- Job: carry the axles of a curved roller bed between its middle and outer lanes, at radius 1135.2 mm from the curve's centre, through a 90° turn.
- Heights run from the rails' underside, angles from the mid-line.
- Axles: 24, round, 8 mm, radial, 45 mm up, every 3.75° from -43.125° to +43.125°. Sleeves of 10 mm outside diameter clamp the part from both sides; their length will follow its thickness.
- Supports: 25 mm round ties, axis 16 mm up, at 0° and ±33.75°; and 10 mm round bars, axis 12.5 mm up, parallel to each end face and 50 mm from it.
- Load: 0.65 N per mm of arc, downward.
- Room: 11 mm radially between turning rollers, nothing above 65 mm, nothing past the end faces.
- Dry indoor air; the plating bath takes 1 m. 300 a year.

The part is an upright beam on five supports, in a narrow slot. A flat strip on edge suits that: laser-cut from 3 mm galvanised DX51D with its holes, then rolled to radius. At about 1.8 m it would not fit the bath.

It stands on the ties at 28.5 mm and ends at 60 mm, 31.5 mm high. The longest gap between ties is 669 mm, so the stress at a hole is 0.65 × 669² / 8 / 486 mm³ = 75 MPa. That suits this mild grade.

The end bars lie 11 mm lower than the ties. A foot 16 mm wide reaches down to each, which avoids a deeper strip that would foul the ties. Its corners have 3 mm radii.

Holes are 8.4 mm, so an axle still passes when strip and rails are slightly out of line. The ends stop 1 mm short of the end faces and have 12 mm corners, so no sharp point meets a hand.

CAD program (OpenSCAD, mm):

```openscad
// Outer strip.

$fn = 96;
RING_FN = 720;
EPS = 0.01;

TURN = 90;
MID_ANGLE = 90;
START_ANGLE = MID_ANGLE - TURN / 2;
END_ANGLE = MID_ANGLE + TURN / 2;
INNER_R = 800;
CLEAR_WIDTH = 502;  // installation length of the rollers of a 500 track
ROWS = 24;
ROW_PITCH = TURN / ROWS;
ROW_ANGLES = [for (row = [0 : ROWS - 1]) START_ANGLE + (row + 0.5) * ROW_PITCH];
LANES = ["inner", "middle", "outer"];
RAIL_H = 60;
AXLE_Z = 45;
COUPLER_Z = 12.5;
STRIP_T = 3;
STRIP_CORNER_R = 12;
STRIP_SETBACK = 1;
STRIP_HOLE_D = 8.4;
FOOT_W = 16;
FOOT_CORNER_R = 3;
LANE_W = (CLEAR_WIDTH - (len(LANES) - 1) * STRIP_T) / len(LANES);
LANE_PITCH = LANE_W + STRIP_T;
OUTER_STRIP_R = INNER_R + LANE_W / 2 + 1.5 * LANE_PITCH;
TIE_D = 25;
TIE_Z = 16;  // leaves the ties 1.8 clear of the inner rollers
TIE_TOP = TIE_Z + TIE_D / 2;
SPACER_D = 10;  // drawn precision tube to EN 10305-2
BAR_SETBACK = 50;
BAR_TOP = COUPLER_Z + SPACER_D / 2;

// The angle from the end face to where a strip of that radius meets the end bar; it lies so far off square to the bar.
function slant(radius) = asin(BAR_SETBACK / radius);

ENDS = [[START_ANGLE, 1], [END_ANGLE, -1]];  // each end face, and the way from it into the bed
radius = OUTER_STRIP_R;

setback = STRIP_SETBACK / radius * 180 / PI;
foot_arc = FOOT_W / radius * 180 / PI;
foot_angles = [for (end = ENDS) end[0] + end[1] * slant(radius)];

// A place on a radial line: its Z points outward and its Y up.
module radial(angle, radius, z) {
    rotate([0, 0, angle])
        translate([radius, 0, z])
            rotate([90, 0, 90])
                children();
}

// An upright curved wall between two angles and two heights.
module wall(from, to, bottom, top, thickness) {
    rotate([0, 0, from])
        rotate_extrude(angle = to - from, $fn = RING_FN)
            translate([radius - thickness / 2, bottom])
                square([thickness, top - bottom]);
}

// The waste outside a rounded corner; way and up point from the corner into the rounded body.
module corner(angle, z, r, way, up) {
    radial(angle, radius, z)
        linear_extrude(height = 4 * STRIP_T, center = true)
            scale([way, up])
                difference() {
                    translate([-EPS, -EPS])
                        square(r + EPS);
                    translate([r, r])
                        circle(r);
                }
}

// The opening below the strip beside a foot, with rounded upper corners.
module gap(from, to) {
    difference() {
        wall(from, to, BAR_TOP - 1, TIE_TOP, 2 * STRIP_T);
        corner(from, TIE_TOP, FOOT_CORNER_R, 1, -1);
        corner(to, TIE_TOP, FOOT_CORNER_R, -1, -1);
    }
}

difference() {
    wall(START_ANGLE + setback, END_ANGLE - setback, BAR_TOP, RAIL_H, STRIP_T);

    // openings before, between and after the feet
    gap(START_ANGLE - foot_arc, foot_angles[0] - foot_arc / 2);
    gap(foot_angles[0] + foot_arc / 2, foot_angles[1] - foot_arc / 2);
    gap(foot_angles[1] + foot_arc / 2, END_ANGLE + foot_arc);

    // rounded ends of the strip
    for (end = ENDS) {
        corner(end[0] + end[1] * setback, TIE_TOP, STRIP_CORNER_R, end[1], 1);
        corner(end[0] + end[1] * setback, RAIL_H, STRIP_CORNER_R, end[1], -1);
    }

    // rounded lower corners of the feet
    for (angle = foot_angles, way = [-1, 1])
        corner(angle + way * foot_arc / 2, BAR_TOP, FOOT_CORNER_R, -way, 1);

    // axle holes
    for (angle = ROW_ANGLES)
        radial(angle, radius, AXLE_Z)
            cylinder(d = STRIP_HOLE_D, h = 2 * STRIP_T, center = true);
}
```
